Three cables and an air tube run down the middle of a wafer robot's turning reducer. This part keeps them off the reducer's hollow input shaft, which spins round them at up to 2,170 rpm. Heights are in mm from the top of the column's foot, which carries the part.
- Column's foot: bore 30 from height 0 to −10, and two M3 threads 39 apart in its top face. It turns 170° either way.
- Input shaft: bore 29, lower end at height −99. It must never touch this part or the lines.
- The lines form a bundle 11.7 across, and twist and rub as the column turns.
- On assembly their plugs drop through one at a time; the largest measure 20 × 5 and 18 × 9.6.
- Screw heads on the foot leave a circle of 59 free round the bore.
- No cover holds the part down from above.
- 300 a year, for ISO class 5 air.

A tube that turns with the column separates the slow lines from the fast shaft. Its bore is 24 mm, because the plugs measure up to 20.6 mm across their corners. Outside it is 27 mm, which leaves 1 mm all round inside the 29 mm shaft and a wall of 1.5 mm.

The top 10 mm are 30.08 mm across and press into the foot's 30 mm bore. A flange of 46 × 1.5 mm stops the liner at the right depth. Nothing above would keep it from creeping out, so two M3 screws hold the flange as well.

The tube reaches 101 mm down, 2 mm past the shaft's end, so that the lines leave it clear of the spinning edge. Both mouths are rounded to 1 mm, since the lines bend and rub there at each turn.

Acetal is smooth and kind to cable jackets, and at 300 a year it is readily turned from rod.

The model, in OpenSCAD:

```openscad
// Turn liner.
// Turns with the column, inside the reducer's fast input shaft.

$fn = 96;

CLEARANCE_3 = 3.4;

TURN_LINER_SEAT = 30;
TURN_LINER_OUTSIDE = 27;
TURN_LINER_BORE = 24;
TURN_LINER_FLANGE = 46;

LINER_GRIP = 10;
LINER_PRESS = 0.08;
LINER_FLANGE_T = 1.5;
LINER_MOUTH = 1;
LINER_PAST = 2;
TURN_LINER_CIRCLE = 39;  // of the two screws that hold the flange down

TURN_REDUCER_TOP = 20;
TURN_REDUCER_INPUT_L = 69;
FOOT_T = 10;

TURN_LINER_LENGTH = FOOT_T + TURN_REDUCER_TOP + TURN_REDUCER_INPUT_L + LINER_PAST;
eps = 0.01;

function arc(r, from, to, at, n = 24) =
    [for (k = [0:n]) let (a = from + (to - from) * k / n) at + r * [cos(a), sin(a)]];

// Pressed in as far as its flange, at z = 0; both mouths are rounded for the lines
module liner_profile(length) {
    mouth_x = TURN_LINER_BORE / 2 + LINER_MOUTH;
    seat_r = (TURN_LINER_SEAT + LINER_PRESS) / 2;

    polygon(concat(
        arc(LINER_MOUTH, 270, 180, [mouth_x, -length + LINER_MOUTH]),
        arc(LINER_MOUTH, 180, 90, [mouth_x, LINER_FLANGE_T - LINER_MOUTH]),
        [
            [TURN_LINER_FLANGE / 2, LINER_FLANGE_T],
            [TURN_LINER_FLANGE / 2, 0],
            [seat_r, 0],
            [seat_r, -LINER_GRIP],
            [TURN_LINER_OUTSIDE / 2, -LINER_GRIP],
            [TURN_LINER_OUTSIDE / 2, -length]
        ]
    ));
}

module turn_liner() {
    difference() {
        rotate_extrude()
            liner_profile(TURN_LINER_LENGTH);

        for (a = [0, 180])
            rotate([0, 0, a])
                translate([TURN_LINER_CIRCLE / 2, 0, -eps])
                    cylinder(d = CLEARANCE_3, h = LINER_FLANGE_T + 2 * eps);
    }
}

turn_liner();
```
